Free-running rear wheel for a toy car, 400,000 a year (two per car). Measure outward from the face of the axle's bearing lug.

The axle is 3 mm steel, knurled at its end, where the knurl stands 0.1 mm proud all round, and stops at 5.3 mm. It turns with the wheel, 17.5 mm above the floor. The car's flank is at 11.6 mm, and its wheel arch has a radius of 19.5 mm.

A chromed spoke insert, 29 mm across, goes in from outside. Its back lies at 9.0 mm. From there a middle peg, 3.6 mm thick, reaches in 2.5 mm. Two 4.5 mm posts, opposite each other on a radius of 11.9 mm, reach in to 5.1 mm, and their ends are chamfered by 0.3 mm; they are screwed from the wheel's inner side with 2.2 mm screws.

Each wheel carries up to about 1 N. The wheel must go on to the same depth every time, without a gauge.

The axle's height makes the wheel 35 mm across, which leaves 2 mm in the arch. It is an ABS moulding. The load is tiny, so looks and the press fit decide the shape.

It is a dish, open outward, 8 mm wide from 3.6 to 11.6 mm and level with the car's flank. The back is 1.5 mm thick and has two holes for the insert's screws. The insert hides the hollow, and the rim is rounded at its outer edge.

A hub reaches inward to 0.3 mm from the lug, so the wheel itself limits the axle's side play. The axle's seat is 2.97 mm across and 5 mm long, and the knurl bites into it.

The seat is blind. It ends in a floor 1 mm thick, and the press stops when the axle meets it, so every wheel sits at the same depth. On the floor's other side the hub takes the insert's peg with 0.2 mm to spare.

The part in CadQuery (millimetres):

```python
"""Rear wheel. x runs outward from the wheel's back, which lies 3.6 mm from the lug's face; AXLE_LUG and REAR_WHEEL_X count from the car's middle."""

from math import radians, tan
import cadquery as cq

WALL = 1.5
COVE = WALL / 2  # the radius in the inside corner between two walls
DRAFT = 1
TAPER = 0.6  # the draft of ribs, bores and tall walls
PLAY = 0.3  # between pieces that pass each other
AXLE_SEAT = 2.97
CLEAR = 2.5
AXLE_LUG = (32.7, 35.7)
WHEEL_D, WHEEL_W, INSERT_D, INSERT_T = 35, 8, 29, 2
REAR_WHEEL_X = 39.3
WHEEL_BEVEL = 1
HUB, HUB_PEG, HUB_PEG_L = 7, 3.6, 2.5
INSERT_X = WHEEL_W - INSERT_T - 0.6
WHEEL_SCREW_R, WHEEL_ANGLE = 11.9, 112.5
REAR_AXLE_L = 82
LEAD = 0.3  # the lead-in chamfer of the bores

tip = AXLE_LUG[1] + PLAY - REAR_WHEEL_X
axle_end = REAR_AXLE_L / 2 - REAR_WHEEL_X  # its floor stops the press
peg_floor = INSERT_X - HUB_PEG_L - 0.2  # a floor between the axle and the insert's peg
peg_r = (HUB_PEG + 0.15) / 2
boss_r = (HUB - 1) / 2

profile = [
    # axle bore and boss
    (axle_end, 0),
    (axle_end, AXLE_SEAT / 2),
    (tip + LEAD, AXLE_SEAT / 2),
    (tip, AXLE_SEAT / 2 + LEAD),
    (tip, boss_r + tip * tan(radians(DRAFT))),
    (0, boss_r),
    # closed back, tread and rim
    (0, WHEEL_D / 2 - WHEEL_BEVEL),
    (WHEEL_BEVEL, WHEEL_D / 2),
    (WHEEL_W, WHEEL_D / 2 - 0.15),
    (WHEEL_W, INSERT_D / 2 + 0.2),
    (WALL, INSERT_D / 2 + 0.05),
    # hub and the pilot for the insert's peg
    (WALL, HUB / 2),
    (INSERT_X, HUB / 2 - 0.1),
    (INSERT_X, peg_r + LEAD),
    (INSERT_X - LEAD, peg_r - LEAD * tan(radians(TAPER))),
    (peg_floor, peg_r - (INSERT_X - peg_floor) * tan(radians(TAPER))),
    (peg_floor, 0),
]

wheel = cq.Workplane("XY").polyline(profile).close().revolve(360, (0, 0, 0), (1, 0, 0))
wheel = wheel.faces(">X").edges(cq.selectors.RadiusNthSelector(-1)).fillet(1.2)
wheel = wheel.edges("%CIRCLE").filter(lambda e: abs(e.Center().x - WALL) < 0.01).fillet(COVE)

# the screw holes for the insert
screws = (
    cq.Workplane("YZ")
    .polarArray(WHEEL_SCREW_R, WHEEL_ANGLE, 360, 2)
    .circle(CLEAR / 2)
    .extrude(WALL)
)

result = wheel.cut(screws)
```
